Thin stays brace the solar wings of a display satellite. For packing, each stay parts in the middle and its halves fold flat. This part joins a half's rod to its pin. Datum: the pin's centre.

- The pin is a shoulder screw, 4 mm in diameter and 6 mm long under its head. Springs take 1.4 mm of that length and press the part on a flat lug with 190 N. They are three disc springs, 8 mm across, and the last bears on the part with its rim.
- The stays spread in a V, so the rod leaves 7.9° off square to the pin.
- The rod has a 5 mm shank with 10 mm of M5 thread. It starts 12 mm from the pin and carries a lock nut 2.5 mm thick. Turning it in or out sets the stay's length.
- A ring's edge lies 5.5 mm ahead of the pin and 4 mm below it. The folded stay comes to rest over this edge.
- Someone may push with 10 N at the free end, 241 mm away.
- 96 a year.

Most of this part is round about the rod's axis, so it is turned from 10 mm brass and tapped M5. Only the blade is out of line. It is milled on an angle plate at 7.9°, so that the pin's bore stands square to the blade while the rod leaves at its slant.

The blade is 4.6 mm thick, which is what the springs leave of the 6 mm shoulder. Its bore is reamed to 4.1 mm. The nose is a 9.5 mm ball about the pin's centre. Its 4.75 mm radius turns clear of the ring 5.5 mm ahead, and the 8 mm body just meets the ring's edge when folded.

The ball is there for the springs. With a nose no wider than the body, the blade's face would be 2 × √(4² − 2.3²) = 6.5 mm wide at the pin, and their 8 mm rim would hang over by 0.7 mm at both sides and at the nose. On the ball the face is 2 × √(4.75² − 2.3²) = 8.3 mm across and carries the whole rim.

The body ends 18 mm from the pin. The rod engages 6 mm, with 8 mm of thread for adjustment, and the lock nut bears on the end face.

A sideways push of 10 N gives 2,400 N mm at the pin. The section across the bore has about 38 mm⁴: 2,400 × 2.3 / 38 = 145 MPa, below the roughly 300 MPa of half-hard brass.

The model, in FreeCAD:

```python
"""Stay eye. Tapped M5 along z; the blade and its pin are slanted by the spread of the stays."""

import math
import FreeCAD as App
import Part
from FreeCAD import Vector

DECK_FRONT = 45
BAY_L = 197
MID_RING = DECK_FRONT + BAY_L
EYE_BORE = 4.1
LUG_W = 10
LUG_STAND_OFF = 5.5
EYE_D, EYE_L, EYE_T, EYE_FLAT = 8, 18, 4.6, 7
EYE_BALL_D = 9.5  # the nose, about the pin's centre; its flats carry the whole rim of the 8 mm disc springs
ROD_D = 5
EYE_THREAD_L = 8
EYE_DRILL = 9.5
ROOT_PIN = Vector(MID_RING - LUG_STAND_OFF, (LUG_W + EYE_T) / 2, EYE_D / 2)
WING_PIN = Vector(6.5, 68, 375)
STAY = WING_PIN - ROOT_PIN
SKEW = math.degrees(math.asin(STAY.y / STAY.Length))
PITCH = {1.6: 0.35, 2: 0.4, 2.5: 0.45, 3: 0.5, 4: 0.7, 5: 0.8, 6: 1}
DRILL_POINT = 0.3  # length of a 118 degree point, as a part of the drill's diameter
SIDES = (1, -1)


def blind_hole(diameter, depth):
    """What a twist drill takes out under z = 0."""
    down = Vector(0, 0, -1)
    shank = Part.makeCylinder(diameter / 2, depth, Vector(0, 0, 0), down)
    point = Part.makeCone(diameter / 2, 0, DRILL_POINT * diameter, Vector(0, 0, -depth), down)
    return shank.fuse(point)


radius, tap_hole = EYE_D / 2, blind_hole(ROD_D - PITCH[ROD_D], EYE_DRILL)
eye = Part.makeSphere(EYE_BALL_D / 2)
eye = eye.fuse(Part.makeCylinder(radius, EYE_L)).removeSplitter()
eye = eye.cut(tap_hole.translated(Vector(0, 0, EYE_L)))
eye = eye.cut(Part.makeCylinder(ROD_D / 2, EYE_THREAD_L, Vector(0, 0, EYE_L - EYE_THREAD_L)))

for side in SIDES:
    corner = Vector(-EYE_D, side * (EYE_T + EYE_D) / 2 - EYE_D / 2, EYE_FLAT - EYE_L)
    flat = Part.makeBox(2 * EYE_D, EYE_D, EYE_L, corner)
    eye = eye.cut(flat.rotated(Vector(0, 0, 0), Vector(1, 0, 0), SKEW))

bore = Part.makeCylinder(EYE_BORE / 2, 2 * EYE_D, Vector(0, -EYE_D, 0), Vector(0, 1, 0))
eye = eye.cut(bore.rotated(Vector(0, 0, 0), Vector(1, 0, 0), SKEW))

result = eye.removeSplitter()
Part.show(result)
```
